- Lower skin of the box at each end of a spraying drone's frame. The same part should fit nose and tail; 600 a year.
- Datum: middle of the end, +X outward, Y across.
- Two arm forks, 46 mm wide, turned 45°: four M4 bolts each on a 36 mm square centred at (-19.1, ±182.9). Their joint faces lie on x + |y| = 202 and must stay free.
- Side rails: M4 at x = -22 and 27, y = ±106.
- Inner web: 4 mm rivets at x = -23, y = ±56, 68, 80, 92. Outer web: at x = 26.5, y = ±56, 74, 92.
- Hose tee: M4 at (-14, 116). Nose only: camera bracket, M4 at (15, ±10).
- Leads rise through it near x = -5, at y = -62, -44 and 40.
- The box, about 64 × 47 mm in section, sees up to 104 N m of twist. Spray, mud and daily washing.

The deck works in shear. 104 N m in a 64 × 47 mm box gives 104,000 / (2 × 3,000) = 17 N/mm, which is 12 MPa in a full 1.5 mm sheet and about 26 MPa where windows and rivet holes narrow it. The same shear, 1,100 N across the deck, also bends the two strips beside a window over its 50 mm. Out to the deck's edges they are 19 and 21 mm wide, and the wider one takes about 640 N: 640 × 25 / (1.5 × 21² / 6) = 145 MPa, against 240 MPa at yield. So a flat laser-cut plate of 6061-T6, anodised, is enough, and it needs no tool.

The outline is a narrow strip across both rails that widens into a wing over each fork. Each wing stops 0.7 mm behind the joint face, so the deck can't hold the joint open.

Two windows, 28 × 50 mm at y = ±53, let the leads rise. They lie between the webs and leave strips of about 17 and 19 mm beside them to carry the shear. Their corners are rounded by 9 mm.

Screw holes are 4.5 mm and rivet holes 4.1 mm. The camera's two holes are cut in every deck and stay empty at the tail, which saves a second part number.

CAD program (OpenSCAD, mm):

```openscad
// Lower deck.

$fn = 96;

CLEAR_4 = 4.5;  // clearance hole
RIVET_HOLE = 4.1;
DECK_T = 1.5;
HINGE_XY = 202;  // joint faces of the arms, from the middle both ways
RAIL_Y = 102;
RAIL_T = 8;
RAIL_SCREWS_X = [-22, 27];
// an end's inner web and its outer cross web; riveted to both decks and both rails, they close it into a box against twist
INNER = 0;
OUTER = 1;
WEBS_X = [-29.5, 35];
WEBS_RIVET_IN = [6.5, 8.5];
WEBS_RIVET_Y = [[56, 68, 80, 92], [56, 74, 92]];
WING = [[17, 184, 5], [-18, 219, 5], [-57, 180, 5]];  // a deck's corner over its fork: x, y, radius
LOWER_DECK = [[37, 120, 30], each WING, [-31, 140, 20]];
LOWER_WINDOW = [2, 53, 28, 50];  // x, y, length, width
CAMERA_SCREWS = [[15, -10], [15, 10]];
TEE_XY = [-14, 116];
FORK_MIDDLE = -27;
FORK_BOLTS = 36;
eps = 0.1;

// An arm's joint face, in its end's coordinates.
module corner(side)
    translate([0, side * HINGE_XY]) rotate(side * 45) children();

// Corners [x, y, radius] of an outline from those of its +Y half.
function both_sides(half) =
    concat(half, [for (i = [len(half) - 1:-1:0]) [half[i][0], -half[i][1], half[i][2]]]);

// Points of the arc that rounds corner p between its neighbours.
function rounded(before, p, after, r) =
    let (
        a = (p - before) / norm(p - before),
        b = (after - p) / norm(after - p),
        turn = atan2(a[0] * b[1] - a[1] * b[0], a * b),
        side = sign(turn),
        centre = p - a * r * tan(abs(turn) / 2) + side * r * [-a[1], a[0]],
        start = atan2(a[1], a[0]) - side * 90,
        steps = max(2, ceil(abs(turn) / 360 * $fn))
    )
    [for (i = [0:steps]) centre + r * [cos(start + turn * i / steps), sin(start + turn * i / steps)]];

// An anticlockwise polygon with rounded corners.
module outline(corners) {
    n = len(corners);
    xy = [for (c = corners) [c[0], c[1]]];
    polygon([for (i = [0:n - 1])
        each rounded(xy[(i + n - 1) % n], xy[i], xy[(i + 1) % n], corners[i][2])]);
}

module window(length, width) {
    r = min(10, length / 3);
    offset(r = r) square([length - 2 * r, width - 2 * r], center = true);
}

module web_rivets(web)
    for (s = [-1, 1], y = WEBS_RIVET_Y[web])
        translate([WEBS_RIVET_IN[web], s * y]) circle(d = RIVET_HOLE);

module deck_web_holes() {
    translate([WEBS_X[INNER], 0]) web_rivets(INNER);
    translate([WEBS_X[OUTER], 0]) rotate(180) web_rivets(OUTER);
}

module deck_corner_holes()
    for (s = [-1, 1]) corner(s)
        for (x = [-1, 1], y = [-1, 1])
            translate([FORK_MIDDLE + x * FORK_BOLTS / 2, y * FORK_BOLTS / 2]) circle(d = CLEAR_4);

module deck_rail_holes()
    for (s = [-1, 1], x = RAIL_SCREWS_X)
        translate([x, s * (RAIL_Y + RAIL_T / 2)]) circle(d = CLEAR_4);

// A deck on its forks, rails and webs; its windows and further holes are the children.
module deck(half)
    difference() {
        linear_extrude(DECK_T) outline(both_sides(half));
        translate([0, 0, -eps]) linear_extrude(DECK_T + 2 * eps) {
            children();
            deck_corner_holes();
            deck_rail_holes();
            deck_web_holes();
        }
    }

deck(LOWER_DECK) {
    for (s = [-1, 1])
        translate([LOWER_WINDOW[0], s * LOWER_WINDOW[1]]) window(LOWER_WINDOW[2], LOWER_WINDOW[3]);
    for (p = [each CAMERA_SCREWS, TEE_XY])
        translate(p) circle(d = CLEAR_4);
}
```
